A machine loader's swivel unit needs 1,000 bodies a year, working in coolant, for two opposed 40 mm air pistons (8 bar, 25.9 mm stroke) and the 36 mm pinion between them. From the unit's centre, the pistons run along x at z ±28.5; covers with 46 mm sealing lands and M44 × 1.5 threads seat at x ±85 and reach 17 mm in; bearings of 52 × 7 and 42 × 9 mm have inner faces at y −22 and +20, 4 mm seals beyond, and carry 2,900 N with 68 N m. The loader screws on at x ±35, by M10 with 14 mm centring sleeves at the +y face or M8 from opposite, feeds G1/8 hoses at x −85 or M5 ports at +y, x −65, z ±33, and reads the upper piston's magnet with 6.2 mm switches; room is 190 × 130 × 80 mm. Pressed plugs of 8.8 × 4 mm close the risers at the −z face, and four G1/8 screw plugs the other passage ends. The −y face takes an inductive switch holder on M5 threads, under three 18.7 mm cover discs, and the +z face a nameplate of 44.7 × 11.7 mm; discs and plate are 0.5 mm thick.

Long bores, air passages and switch slots all run along x, so the body is an extruded 6061-T6 profile. The two T-slots and both 6 mm galleries come with the bar; the faces, bores, bearing seats and cross passages are then machined. Hard anodising gives the honed bores a surface for the seals.

At 69 mm thick, the profile leaves 14.5 mm beside each bore and 17 mm between them, where the mounting screws pass. Each direction must feed one chamber at each end, so 8 mm risers join the galleries to the upper bore; they pass 2.5 mm from the lower one.

The bores widen to 41 mm over the pinion's window, with ramps, so that piston seals slide past its edges uncut when the pistons are fitted. Both bearings press against solid shoulders. Where these cross the bores the metal thins to about 0.9 mm, the weak spot to test under full thrust.

The model, in CadQuery:

```python
"""Housing."""

import cadquery as cq
from math import cos, radians, sin, tan

LENGTH, WIDTH = 170, 118
THICK = 69  # the pistons lie midway between the broad faces
END_CHAMFER, FOOT_R, SHOULDER_R = 0.7, 4, 1
CREST, SLOPE = 11, 22  # half of the flat on the sensor side; the slope that carries the slots
REAR_FACET, REAR_FALL = 4, 1
REAR_SLOPE = 27
SLOT_STARTS, SLOT_MOUTH, SLOT_LIP = (0, 8), 5.1, 1.1  # T-slots for cylinder switches with heads to 6.2 mm
SLOT_ROOM, SLOT_DEPTH, SLOT_R, LIP_R = 6.4, 4.6, 0.8, 0.4  # under the lips
GROOVE_START, GROOVE_W, GROOVE_DEPTH = 17, 6, 1.8
BORE, BORE_OFF = 40, 28.5  # H8, honed to Ra 0.4
WINDOW_D, WINDOW_L, WINDOW_RAMP = 41, 35, 1.5  # each bore is wider at the pinion's window, so that a seal passes its edges untouched
MOUTH_D, MOUTH_DEPTH = 46, 5.5  # seat of a cover's O-ring
COVER_THREAD = 44
COVER_CORE, RELIEF_D, RELIEF_FROM, RELIEF_TO, LEAD_IN = 42.4, 44.4, 17.5, 22.5, 2.5
MOUNT_X, MOUNT_CBORE, MOUNT_CBORE_DEPTH, MOUNT_HOLE = 35, 15, 15, 8.5  # takes ISO 4762 M8 from the flange side
MOUNT_THREAD, MOUNT_THREAD_DEPTH = 10, 24  # M10 from the mounting face
CENTRING_D = 14
CENTRING_DEPTH = 4
DISC_D = 19
DISC_PLACES = ((-24, 31), (0, 38), (24, 31))
RECESS = 0.7
HOLDER_THREAD_DEPTH, HOLDER_DRILL_DEPTH = 7.5, 9.5  # M5 under each disc, for an inductive switch holder
PLATE_L, PLATE_W = 45, 12
EDGE = 0.3
G18 = 9.728
G18_CORE = 8.8
PORT_THREAD_DEPTH, PORT_DRILL_DEPTH = 9.5, 12
GALLERY_Y, GALLERY_Z, LINK_Z = 26.5, -51.5, 4.5
GALLERY_D, LINK_DEPTH = 6, 35
RISER_X, RISER_D, RISER_DEPTH = 54, 8, 61
STOPPER_D = 8.8
STOPPER_L = 4
FEED_D, FEED_W, FEED_OFF, FEED_AT = 32, 4, 17, (RELIEF_FROM + RELIEF_TO) / 2  # a crescent from each thread relief into its gallery or link
DIRECT_X, DIRECT_Z, DIRECT_THREAD_DEPTH, DIRECT_DRILL_DEPTH, DIRECT_DEPTH = FEED_AT - LENGTH / 2, 33, 7.5, 8.8, 13.5  # hose-free M5 ports, each with an orifice
DIRECT_SEAT = 7.8
DIRECT_SEAT_DEPTH = 1.15
ORIFICE = 1.5
FRONT_BEARING, REAR_BEARING = (40, 52, 7), (25, 42, 9)  # 71808 AC and 71905 AC: bore, outside, width
FRONT_AT, REAR_AT = 22, 20  # their inner faces, from the pistons' plane: both shoulders are clear of the bores
SEAT_UNDER = 0.015
CHAMBER_D = 38
HUB_ROOM_D = 41
FRONT_SHOULDER_D = 48.5
FRONT_SEAT, REAR_SEAT = THICK / 2 - FRONT_AT, THICK / 2 - REAR_AT  # depths in the housing


def turned(points):
    """A closed (r, z) outline, revolved about z."""
    return cq.Workplane("XZ").polyline(points).close().revolve(360, (0, 0, 0), (0, 1, 0)).val()


def rounded(corners):
    """An outline of (u, v, corner radius)."""
    points = [c[:2] for c in corners]
    sketch = cq.Sketch().polygon(points + points[:1])
    for u, v, r in corners:
        sketch = sketch.reset().vertices(cq.selectors.NearestToPointSelector((u, v, 0))).fillet(r)
    return sketch.reset()


def point_length(d):
    return d / 2 / tan(radians(59))


def stepped_hole(*steps, mouth=0, point=True):
    """The room of a hole that goes down from z = 0 in steps of (diameter, depth)."""
    r = steps[0][0] / 2
    outline, top = [(0, 0)] + ([(r + mouth, 0)] if mouth else []), mouth
    for d, depth in steps:
        outline += [(d / 2, -top), (d / 2, -depth)]
        top = depth
    return turned(outline + [(0, -top - point * point_length(steps[-1][0]))])


def on_slope(along, depth=0):
    a = radians(SLOPE)
    return -CREST - along * cos(a) + depth * sin(a), WIDTH / 2 - along * sin(a) - depth * cos(a)


def housing_outline(slots=True):
    """The extrusion's outline as (y, z, corner radius), anticlockwise."""
    y, z, facet = THICK / 2, WIDTH / 2, CREST + REAR_FACET
    corners = [(-y, -z, FOOT_R), (y, -z, FOOT_R), (y, z - REAR_FALL - (y - facet) * tan(radians(REAR_SLOPE)), SHOULDER_R), (facet, z - REAR_FALL, SHOULDER_R), (CREST, z, SHOULDER_R)]
    if slots:
        under = (SLOT_ROOM - SLOT_MOUTH) / 2
        side = [(0, 0, LIP_R), (0, SLOT_LIP, LIP_R), (-under, SLOT_LIP + under, LIP_R), (-under, SLOT_DEPTH, SLOT_R)]
        for start in SLOT_STARTS:
            corners += [(*on_slope(start + s, d), r) for s, d, r in side] + [(*on_slope(start + SLOT_MOUTH - s, d), r) for s, d, r in side[::-1]]
        corners += [(*on_slope(GROOVE_START + s, d), LIP_R) for s, d in ((0, 0), (0, GROOVE_DEPTH), (GROOVE_W, GROOVE_DEPTH), (GROOVE_W, 0))]
    else:
        corners += [(-CREST, z, SHOULDER_R)]
    return corners + [(*on_slope((y - CREST) / cos(radians(SLOPE))), SHOULDER_R)]


def mouth_outline():
    """A bore's mouth as (r, z), inward from the end face: O-ring seat, thread, relief, lead-in for the piston seal."""
    return [(MOUTH_D / 2 + 0.5, 0), (MOUTH_D / 2, -1), (MOUTH_D / 2, -MOUTH_DEPTH), (COVER_THREAD / 2, -MOUTH_DEPTH), (COVER_THREAD / 2, -RELIEF_FROM),
            (RELIEF_D / 2, -RELIEF_FROM), (RELIEF_D / 2, -RELIEF_TO), (COVER_CORE / 2, -RELIEF_TO), (BORE / 2, -RELIEF_TO - LEAD_IN)]


def window_outline():
    """The wider length of a bore as (r, z), with the ramps that lead a piston seal back in."""
    half = WINDOW_L / 2
    return [(BORE / 2, -half - WINDOW_RAMP), (WINDOW_D / 2, -half), (WINDOW_D / 2, half), (BORE / 2, half + WINDOW_RAMP)]


def at_end(end, y, z):
    return cq.Plane(origin=(end * LENGTH / 2, y, z), xDir=(0, 0, end), normal=(end, 0, 0))


def at_face(side, x, z):
    """On the flange side (-1) or the mounting face (1)."""
    return cq.Plane(origin=(x, side * THICK / 2, z), xDir=(1, 0, 0), normal=(0, side, 0))


def at_riser(end):
    return cq.Plane(origin=(end * RISER_X, -end * GALLERY_Y, -WIDTH / 2), xDir=(-1, 0, 0), normal=(0, 0, -1))


def feeds(end):
    """For both chambers at that end, as (y, z): the centre of the crescent that leads to its link or gallery."""
    ways = ((cq.Vector(0, BORE_OFF), cq.Vector(-end * GALLERY_Y, LINK_Z)), (cq.Vector(0, -BORE_OFF), cq.Vector(end * GALLERY_Y, GALLERY_Z)))
    return [(axis + (passage - axis).normalized() * FEED_OFF).toTuple()[:2] for axis, passage in ways]


def cut_at(body, room, planes):
    """The body without the room at each of the planes."""
    for plane in planes:
        body = body.cut(room.moved(cq.Location(plane)))
    return body


envelope = (
    cq.Workplane("YZ", origin=(-LENGTH / 2, 0, 0))
    .placeSketch(rounded(housing_outline(slots=False)))
    .extrude(LENGTH)
    .faces("<X or >X")
    .edges()
    .chamfer(END_CHAMFER)
)
mouth = turned([(0, 0), *mouth_outline(), (0, -RELIEF_TO - LEAD_IN)])
window = turned([(0, window_outline()[0][1]), *window_outline(), (0, window_outline()[-1][1])])

profile = (
    rounded(housing_outline())
    .push([(0, BORE_OFF), (0, -BORE_OFF)])
    .circle(BORE / 2, mode="s")
    .reset()
    .push([(GALLERY_Y, GALLERY_Z), (-GALLERY_Y, GALLERY_Z)])
    .circle(GALLERY_D / 2, mode="s")
    .reset()
)
housing = cq.Workplane("YZ", origin=(-LENGTH / 2, 0, 0)).placeSketch(profile).extrude(LENGTH).intersect(envelope)

# Mouths of the bores
housing = cut_at(housing, mouth, [at_end(end, 0, s * BORE_OFF) for end in (1, -1) for s in (1, -1)])

# Pinion chamber with both bearing seats
housing = cut_at(housing, window, [cq.Plane(origin=(0, 0, s * BORE_OFF), xDir=(0, 0, s), normal=(1, 0, 0)) for s in (1, -1)])
front_room = stepped_hole((FRONT_BEARING[1] - SEAT_UNDER, FRONT_SEAT), (FRONT_SHOULDER_D, FRONT_SEAT + 1), (HUB_ROOM_D, FRONT_SEAT + 2), (CHAMBER_D, THICK),
                          mouth=EDGE, point=False)
housing = cut_at(housing, front_room, [at_face(-1, 0, 0)])
rear_room = stepped_hole((REAR_BEARING[1] - SEAT_UNDER, REAR_SEAT), mouth=2 * EDGE, point=False)
housing = cut_at(housing, rear_room, [at_face(1, 0, 0)])

# Mounting holes
mount_hole = stepped_hole((MOUNT_CBORE, MOUNT_CBORE_DEPTH), (MOUNT_HOLE, THICK), mouth=EDGE)
housing = cut_at(housing, mount_hole, [at_face(-1, s * MOUNT_X, 0) for s in (1, -1)])
mount_thread = stepped_hole((CENTRING_D, CENTRING_DEPTH), (MOUNT_THREAD, MOUNT_THREAD_DEPTH), mouth=EDGE, point=False)
housing = cut_at(housing, mount_thread, [at_face(1, s * MOUNT_X, 0) for s in (1, -1)])

# Recesses for the discs and the nameplate
disc_room = stepped_hole((DISC_D, RECESS), (5, HOLDER_THREAD_DEPTH), (4.2, HOLDER_DRILL_DEPTH))
housing = cut_at(housing, disc_room, [at_face(-1, x, z) for x, z in DISC_PLACES])
housing = housing.cut(cq.Workplane("XY", origin=(0, 0, WIDTH / 2)).slot2D(PLATE_L, PLATE_W).extrude(-RECESS))

# Air passages
port = stepped_hole((G18, PORT_THREAD_DEPTH), (G18_CORE, PORT_DRILL_DEPTH))
housing = cut_at(housing, port, [at_end(end, s * GALLERY_Y, GALLERY_Z) for end in (1, -1) for s in (1, -1)])
link = stepped_hole((G18, PORT_THREAD_DEPTH), (G18_CORE, LINK_DEPTH))
housing = cut_at(housing, link, [at_end(end, -end * GALLERY_Y, LINK_Z) for end in (1, -1)])
riser = stepped_hole((STOPPER_D, STOPPER_L), (RISER_D, RISER_DEPTH), mouth=EDGE)
housing = cut_at(housing, riser, [at_riser(1), at_riser(-1)])
for end in (1, -1):
    housing = housing.cut(
        cq.Workplane("YZ", origin=(end * (LENGTH / 2 - FEED_AT) - FEED_W / 2, 0, 0))
        .pushPoints(feeds(end))
        .circle(FEED_D / 2)
        .extrude(FEED_W)
    )
direct_places = [at_face(1, DIRECT_X, s * DIRECT_Z) for s in (1, -1)]
direct_port = stepped_hole((DIRECT_SEAT, DIRECT_SEAT_DEPTH), (5, DIRECT_THREAD_DEPTH), (4.2, DIRECT_DRILL_DEPTH))
housing = cut_at(housing, direct_port, direct_places)
housing = cut_at(housing, stepped_hole((ORIFICE, DIRECT_DEPTH)), direct_places)

result = housing
```
